In a small robot arm, this link joins shoulder to elbow. From the shoulder axis, in mm (x across, y to the rear, z up the arm): a servo horn bears at x = 13, with an 8 boss and four M3 threads on a 14 circle, its screws reachable only from the -x side. At x = -13 the flange of a 4 x 10 x 4 ball bearing seats from outside. The elbow's shaft crosses at y = -2.5, z = 96, with press seats of 6.53 at x = 11 to 13 and 6.03 at x = -13 to -11. An elbow stop lands at z = 81, x = 4.5 to 9, 9.5 to 11.5 ahead. Link pins with heads 7.6 across sweep past x = -13.5, ending at (y 11.4, z 25.6) and (11.5, 71.8). A 5 hose and a lead bundle enter from the rear and run down inside to the shoulder axis; a cable tie through the -x side at (y 3, z 38) holds the leads. The servo stalls at 2.5 N m; 1,500 a year.

Both sides need a bearing or horn, and the hose needs an open back. A channel gives that: one 2 mm 5052 sheet, folded twice, 26 mm wide and 20 to 23 mm deep. One flange alone carries 2.5 N m at about 23 MPa beside the horn's bore, so the section has ample strength.

The +x flange takes the horn in an 8.2 mm bore and four 3.2 mm holes. Opposite them, the other flange has four 2.4 mm holes, through which a 2 mm key reaches the screws. The bearing's seat lies between these, with 0.8 mm of metal left.

The shaft's holes are 6.5 and 6 mm, so it passes the first freely and presses home in both at the end. All seats are reamed in one jig after folding, which keeps them in line.

The front web ends at z = 81 as a landing for the stop, and is notched for the hose. Two reliefs of 4.5 mm radius in the -x flange's rear edge keep it clear of the pin heads if a fold stands out.

The part in build123d (millimetres):

```python
"""Upper arm. A channel, open to the rear; origin on the shoulder axis."""

from math import cos, radians, sin
from build123d import *

ARM_LENGTH, ELBOW_Y = 96, -2.5  # the elbow, from the shoulder
LEVER = 28  # from the shoulder and elbow axes to their link pins
T = 2
BEND_R = 2  # one thickness, the least that 5052 bears
BEND = BEND_R + T
TIE_HOLE = 3.2  # for the horn's M3 screws, and for the leads' cable tie
BORE_LEAD_IN = 0.3
PRESS = 0.015  # interference of a bearing's seat in sheet (N7), all that its thin ring bears
HORN_R = 7
HORN_PILOT = 8
HORN_HOLES = [(HORN_R * cos(radians(a)), HORN_R * sin(radians(a))) for a in (45, 135, 225, 315)]
HORN_BORE = HORN_PILOT + 0.2  # in the piece that the horn drives
IDLER_BEARING = (4, 10, 4, 11.6, 0.8)  # MF104, 270 N static; its seat lies inside the driver's holes
ARM_W, ARM_FRONT = 26, -11.5
ARM_FOOT_R, ARM_FOOT_FRONT, ARM_TOP, ARM_TOP_REAR = 11.5, -9, ARM_LENGTH + 7, 8.5
WEB_FROM, WEB_TO, WEB_NOTCH = 2.5, 81, (8, 3)
ARM_HOLES, ARM_HOLE_D = ((0, 64.5), (0, 76)), 4.5
ARM_TIE = (3, 38)  # in the far flange
DRIVER_HOLE = 2.4  # in the far flange, for a straight 2 mm hexagon key
AXLE_HOLES = (6.5, 6)
ELBOW_OPEN = -60  # the other end of the elbow's travel
ELBOW_STOP = 66
HANGING = (Align.CENTER, Align.CENTER, Align.MAX)


def outline(*corners):
    """A closed outline through (x, y) or (x, y, corner radius)."""
    points = [c[:2] for c in corners]
    if sum(a[0] * b[1] - a[1] * b[0] for a, b in zip(points, points[1:] + points[:1])) < 0:
        points.reverse()
    with BuildSketch() as sketch:
        Polygon(*points, align=None)
        for x, y, radius in (c for c in corners if len(c) == 3):
            fillet(sketch.vertices().sort_by_distance((x, y, 0))[0], radius)
    return sketch.sketch


def both_sides(*corners):
    """An outline that is symmetric about its Y axis, from the corners of its +X half."""
    return outline(*corners, *[(-c[0], *c[1:]) for c in reversed(corners)])


def fold(centre, a, b, radius=BEND_R, thickness=T):
    """Section of a right-angle bend about centre, between the outward directions a and b."""
    with BuildSketch(Plane(centre, x_dir=a, z_dir=Vector(a).cross(Vector(b)))) as sketch:
        Circle(radius + thickness)
        Circle(radius, mode=Mode.SUBTRACT)
        Rectangle(20, 20, align=Align.MIN, mode=Mode.INTERSECT)
    return sketch.sketch


def press_seat(d):
    """The room of a reamed hole through one sheet, with its lead-in, hanging from z = 0."""
    with BuildPart() as hole:
        Cylinder(d / 2, T, align=HANGING)
        Cone(d / 2, d / 2 + BORE_LEAD_IN, BORE_LEAD_IN, align=HANGING)
    return hole.part


def across(x):
    """The plane square to X at x; its own axes are Y and Z."""
    return Plane.YZ.offset(x)


def facing(y):
    """The plane square to Y at y; its own axes are X and Z, and it looks forward."""
    return Plane.XZ.offset(-y)


PIN_RELIEF = 4.5  # radius, in the far flange's rear edge: the link pins' heads swing in there at the ends of the elbow's travel
PIN_ENDS = [(y + LEVER * cos(radians(a)), z + LEVER * sin(radians(a))) for y, z, a in ((0, 0, ELBOW_STOP), (ELBOW_Y, ARM_LENGTH, ELBOW_OPEN))]

flat, root, notch = ARM_W / 2 - BEND, ARM_FRONT + BEND, WEB_NOTCH[0] / 2
chord = (ARM_FOOT_R ** 2 - ARM_FOOT_FRONT ** 2) ** 0.5
with BuildPart() as arm:
    with BuildSketch(facing(ARM_FRONT + T)):  # web, notched for the hose at both ends
        add(both_sides((notch - 1, WEB_TO - WEB_NOTCH[1], 1.5), (notch, WEB_TO), (flat, WEB_TO), (flat, WEB_FROM), (5, WEB_FROM), (5, WEB_FROM + 2.5, 1.5)))
    extrude(amount=T)
    for side in (-1, 1):
        extrude(fold((side * flat, root, (WEB_FROM + WEB_TO) / 2), (0, -1, 0), (side, 0, 0)), (WEB_TO - WEB_FROM) / 2, both=True)
    with BuildSketch(across(ARM_W / 2 - T), across(-ARM_W / 2)) as flanges:
        with BuildLine():
            Polyline((ARM_FOOT_R, 0), (ARM_TOP_REAR, ARM_TOP), (root, ARM_TOP), (root, WEB_FROM), (ARM_FOOT_FRONT, WEB_FROM - 2), (ARM_FOOT_FRONT, -chord))
            ThreePointArc((ARM_FOOT_FRONT, -chord), (0, -ARM_FOOT_R), (ARM_FOOT_R, 0))
        make_face()
        fillet(flanges.vertices().group_by(Axis.Y)[-1], 6)
        with Locations(*ARM_HOLES):
            Circle(ARM_HOLE_D / 2, mode=Mode.SUBTRACT)
    extrude(amount=T)
    with BuildSketch(across(ARM_W / 2 - T)):  # the shoulder horn's pilot and screws
        Circle(HORN_BORE / 2)
        with Locations(*HORN_HOLES):
            Circle(TIE_HOLE / 2)
    with BuildSketch(across(-ARM_W / 2)):
        with Locations(*HORN_HOLES):  # they let the driver through to the horn's screws
            Circle(DRIVER_HOLE / 2)
        with Locations((ELBOW_Y, ARM_LENGTH)):
            Circle(AXLE_HOLES[1] / 2)
        with Locations(ARM_TIE):
            Circle(TIE_HOLE / 2)
        with Locations(*PIN_ENDS):
            Circle(PIN_RELIEF)
    extrude(amount=T, mode=Mode.SUBTRACT)
    with Locations(Plane((ARM_W / 2, ELBOW_Y, ARM_LENGTH), z_dir=(1, 0, 0))):
        add(press_seat(AXLE_HOLES[0]), mode=Mode.SUBTRACT)
    with Locations(Plane((-ARM_W / 2, 0, 0), z_dir=(-1, 0, 0))):
        add(press_seat(IDLER_BEARING[1] - PRESS), mode=Mode.SUBTRACT)

result = arm.part
```
